Between the open rear of a plastic encoder housing and its flat lid lies this seal, for IP67 at about 100 °C. From the motor's axis, the housing's rim is 37.8 mm square with 1.5 mm walls, and above it rise two steps, 18 mm wide to a height of 25.4 mm and 12.4 mm wide to 29.8 mm; the lid's edge lies 0.5 mm inside those steps. Four 3.6 mm steel sleeves, in 5.8 mm bosses at (±10.5, ±16) mm, hold the gap at a nominal 0.75 mm, and four 3 mm pegs on 5 mm bosses at (±17.2, ±12.2) mm pass through to locate the lid. The seal is laid on by hand before the lid, and 50,000 are used a year.

The rim is only as wide as the housing's walls, so the seal is a thin frame that must not wander off it. I make it of nitrile, 1 mm thick, squeezed by 25 % in the 0.75 mm gap.

Its outside matches the lid and its inside matches the housing's hollow. The web is 1.5 mm along the plain sides and 1 mm round the steps. At the pegs the edge is notched, and about 0.9 mm remains over each boss, the narrowest place.

Three lips, 14 mm long, hang 1.5 mm into the housing along the two sides and the bottom. They lie just inside the walls and keep the frame in place until the lid clamps it. They fit between the bosses of pegs and sleeves; the top, open under the steps, has no straight wall for a fourth.

Lips and frame are compression moulded together in a shut mould.

The part in CadQuery (millimetres):

```python
"""Lid gasket."""

import cadquery as cq

GASKET_T = 1
GASKET_LIP_L, GASKET_LIP_T, GASKET_LIP_H = 14, 0.9, 1.5  # keep its narrow webs on the cover's rim
COVER_W = 37.8  # at its rear
COVER_R, COVER_FOOT_R = 4.5, 1.5  # upper and lower corners
COVER_WALL = 1.5
COVER_SCREW_AT = (10.5, 16)
COVER_BOSS_D = 5.8
SLEEVE_D = 3.6
STEP_W = 18
STEP_H = 25.4
STEP_R = 1
HOOD_W = 12.4
HOOD_H = 29.8
LID_PEG_AT = (17.2, 12.2)
LID_PEG_D = 3
LID_PEG_BOSS_D = 5
LID_INSET = 0.5  # from the steps' outline
LID_NOTCH_W = LID_PEG_D + 0.2


def four(x, y):
    return [(x, y), (-x, y), (-x, -y), (x, -y)]


def posts(at, diameter):
    return cq.Workplane("XY").pushPoints(four(*at)).circle(diameter / 2).extrude(GASKET_T)


def room():
    """The cover's inside at its rear, without the steps: it passes the screw and peg bosses."""
    width = COVER_W - 2 * COVER_WALL
    return (
        cq.Workplane("XY")
        .rect(width, width)
        .extrude(GASKET_T)
        .edges("|Z")
        .fillet(COVER_R - COVER_WALL)
        .cut(posts(COVER_SCREW_AT, COVER_BOSS_D))
        .cut(posts(LID_PEG_AT, LID_PEG_BOSS_D))
    )


def tunnel(width, height):
    return (
        cq.Workplane("XY")
        .center(0, (height - COVER_WALL) / 2)
        .rect(width - 2 * COVER_WALL, height - COVER_WALL)
        .extrude(GASKET_T)
        .edges("|Z")
        .fillet(STEP_R / 2)
    )


def lid_outline():
    """Corners (x, y, radius) of the lid, which follows both steps and is notched for the pegs."""
    half, (x, y), notch = COVER_W / 2, LID_PEG_AT, LID_NOTCH_W / 2
    slots = [corner for at in (-y, y) for corner in ((half, at - notch, 0.5), (x - notch, at - notch, notch - 0.1), (x - notch, at + notch, notch - 0.1), (half, at + notch, 0.5))]
    step, step_h, hood, hood_h = (size - LID_INSET for size in (STEP_W / 2, STEP_H, HOOD_W / 2, HOOD_H))
    right = [(half, -half, COVER_FOOT_R), *slots, (half, half, COVER_R), (step, half, STEP_R), (step, step_h, STEP_R), (hood, step_h, STEP_R), (hood, hood_h, STEP_R)]
    return right + [(-a, b, r) for a, b, r in reversed(right)]


def lid_sketch():
    corners = lid_outline()
    points = [(x, y) for x, y, _ in corners]
    lid = cq.Sketch().polygon(points + points[:1])
    for x, y, radius in corners:
        lid = lid.vertices(cq.selectors.NearestToPointSelector((x, y, 0))).fillet(radius).reset()
    return lid


gasket = (
    cq.Workplane("XY")
    .placeSketch(lid_sketch())
    .extrude(GASKET_T)
    .cut(posts(COVER_SCREW_AT, SLEEVE_D))
    .cut(room())
    .cut(tunnel(STEP_W, STEP_H))
    .cut(tunnel(HOOD_W, HOOD_H))
)

# lips on the left, lower and right sides, each with a web to the rim
lip_at = COVER_W / 2 - COVER_WALL - 0.1
lips = (
    cq.Workplane("XY", origin=(0, 0, -GASKET_LIP_H))
    .polarArray(lip_at - GASKET_LIP_T / 2, 180, 180, 3)
    .box(GASKET_LIP_T, GASKET_LIP_L, GASKET_LIP_H, centered=(True, True, False))
)
webs = (
    cq.Workplane("XY")
    .polarArray(lip_at, 180, 180, 3)
    .box(2 * GASKET_LIP_T, GASKET_LIP_L, GASKET_T, centered=(True, True, False))
)

result = gasket.union(webs).union(lips)
```
